Each time a warehouse robot backs into its dock, a sprung contact lands on this part and sends 20 A at 58 V through it. Two are used, one above the other, 24 mm apart, in an insulating block that offers each a field of 60 x 16 mm; up to 3 mm of the thickness may be sunk in it, and the rest must stand proud. From the middle of the part, a brass pillar with an M4 thread meets the back at x = 0 and carries the current away, and M4 screws through the block hold the part at x = ±19. The robot may stop a little to one side, so the contact can land anywhere along the length. The surface has to stay conductive in an ordinary warehouse for years of docking. Yearly quantity: 800.

The part is a contact face and a conductor at once, so copper is the plain choice. It is laser cut from 4 mm sheet: 3 mm to sit in the block and 1 mm to stand proud. A nickel coat of 5 µm keeps the face from tarnishing.

It is 56 mm long and 14 mm wide, which gives the dock's contact room for a stop to one side. With the pair 24 mm apart, a gap of 10 mm stays between them. The ends are fully round, so there is no sharp corner for the contact to catch on.

Three countersunk holes take flat-head M4 screws, whose heads end level with the face and let the contact slide over them. The middle screw draws the strip onto the brass pillar, metal on metal.

The weakest section, through a countersink, still has about 33 mm² of copper. At 20 A that is 0.6 A/mm², so heating in the strip is slight.

CAD program (build123d, mm):

```python
"""Charging strip."""

from build123d import *

STRIP_L = 56
STRIP_W = 14
STRIP_T = 4
STRIP_SCREW = 19
CLEAR = {3: 3.4, 4: 4.5, 5: 5.5, 6: 6.6, 8: 9}  # clearance holes
SINK = {4: 9, 5: 11.3, 6: 13.5, 8: 18}  # countersinks for ISO 10642

with BuildPart() as strip:
    with BuildSketch():
        SlotOverall(STRIP_L, STRIP_W)
    extrude(amount=STRIP_T)
    with Locations(*[(k * STRIP_SCREW, 0, STRIP_T) for k in (-1, 0, 1)]):
        CounterSinkHole(CLEAR[4] / 2, SINK[4] / 2, counter_sink_angle=90)

result = strip.part
```
